- Screens three battery cells from the steel pocket in which they stand.
- Datum: x = 0 at the can's mid-width, y = 0 at mid-length (rear positive), z = 0 on the can floor.
- Pocket faces: can walls at x = -96.5 and y = 124, up to z = 213.8; dividers at x = -14 and y = 41, up to z = 145.
- The cells and their packing fill 80.5 mm (x) by 81 mm (y), and press outward.
- A separate 1 mm polypropylene sheet, laid inside the liner, screens the cells from the can floor.
- Links leave the pocket over the dividers, their undersides at z = 189. Screw heads reach z = 196.3.
- A vent tube with a 13 mm bore opens through the left wall at y = 100, z = 194.5. It takes no hose, so a rubber plug shuts its outer end and must stay in. The liner must still leave the bore clear.
- The cover's gasket hangs down to z = 212.8 inside the walls.
- Spilt caustic electrolyte, -40 to +70 °C.
- 2,000 a year.

Between cells and steel there is 1 mm on every side, so the liner is 1 mm sheet. Polypropylene insulates and resists the electrolyte. I cut one strip on a steel-rule die and fold it hot into a four-sided sleeve, with a 1 mm radius inside the folds. One piece leaves a single open seam, in the corner where the two dividers meet. Liquid can creep through it, so it is a screen and not a tank.

The height follows the links. All four sides reach 184 mm, which is 39 mm above the dividers and 5 mm under the links. Along the two can walls, where no link crosses, the sheet rises to 211 mm. It thus rises almost 15 mm above the screw heads and ends 1.8 mm below the gasket.

A 14 mm hole faces the vent tube, 0.5 mm larger all round than its bore, so the sheet won't narrow the air's path if a hose ever takes the plug's place.

The model, in FreeCAD:

```python
"""Left rear liner."""

import FreeCAD as App
import Part
from FreeCAD import Vector

CAN_W, CAN_L = 195, 250
WALL = 1
IN_X, IN_Y = CAN_W / 2 - WALL, CAN_L / 2 - WALL
VENT_BORE = 13
VENT_Z = 195.5
VENT_REAR_Y = 100
CELL_L = 80
LINER = 1
LINER_H = 211
LINER_LOW = 184
LINER_GAP = 0.5
LINER_FOLD = 2
SHIM_T = 0.5
LINED = WALL / 2 + LINER  # from a divider's middle to the face of its liner
LEFT_X = -IN_X + LINER + CELL_L / 2
DIVIDER_X = LEFT_X + CELL_L / 2 + SHIM_T + LINED
REAR_Y = IN_Y - LINER - 2 * SHIM_T - CELL_L / 2
CROSS_Y = REAR_Y - CELL_L / 2 - LINED

BESIDE = (WALL + LINER) / 2
LEFT, BEHIND = DIVIDER_X - BESIDE, CROSS_Y + BESIDE

# Outside of the folded sheet
RIGHT_FACE, FRONT_FACE = LEFT + LINER / 2, BEHIND - LINER / 2
WIDTH, LENGTH = RIGHT_FACE + IN_X, IN_Y - FRONT_FACE


def folded_block(x, y, width, length, radius):
    """Block with its upright edges rounded, except the front right one."""
    block = Part.makeBox(width, length, LINER_H, Vector(x, y, 0))
    edges = [
        e for e in block.Edges
        if abs(e.tangentAt(e.FirstParameter).z) > 0.5
        and (e.CenterOfMass.x < x + width / 2 or e.CenterOfMass.y > y + length / 2)
    ]
    return block.makeFillet(radius, edges)


def prism(points, z, height):
    """Upright prism on a closed outline."""
    corners = [Vector(x, y, z) for x, y in points]
    outline = Part.makePolygon(corners + corners[:1])
    return Part.Face(outline).extrude(Vector(0, 0, height))


# Sheet folded round the pocket, with the seam's corner left square
inside = folded_block(
    -IN_X + LINER, FRONT_FACE + LINER, WIDTH - 2 * LINER, LENGTH - 2 * LINER, LINER
)
liner = folded_block(-IN_X, FRONT_FACE, WIDTH, LENGTH, 2 * LINER).cut(inside)

# Open seam between the front wall's end and the right wall's end
seam = prism([
    (LEFT, FRONT_FACE - 1),
    (RIGHT_FACE + 1, FRONT_FACE - 1),
    (RIGHT_FACE + 1, BEHIND + LINER_FOLD),
    (LEFT - LINER, BEHIND + LINER_FOLD),
    (LEFT - LINER, FRONT_FACE + LINER),
    (LEFT, FRONT_FACE + LINER),
], 0, LINER_H)
liner = liner.cut(seam)

# Only the left and rear walls reach the full height
above_low = prism([
    (-IN_X - 1, FRONT_FACE - 1),
    (RIGHT_FACE + 1, FRONT_FACE - 1),
    (RIGHT_FACE + 1, IN_Y + 1),
    (LEFT - LINER_FOLD, IN_Y + 1),
    (LEFT - LINER_FOLD, BEHIND + LINER_FOLD),
    (-IN_X - 1, BEHIND + LINER_FOLD),
], LINER_LOW, LINER_H - LINER_LOW + 1)
liner = liner.cut(above_low)

# Vent hole through the left wall
vent = Part.makeCylinder(
    VENT_BORE / 2 + LINER_GAP,
    CAN_W / 2,
    Vector(0, VENT_REAR_Y, VENT_Z - WALL),
    Vector(-1, 0, 0),
)

result = liner.cut(vent)
Part.show(result)
```
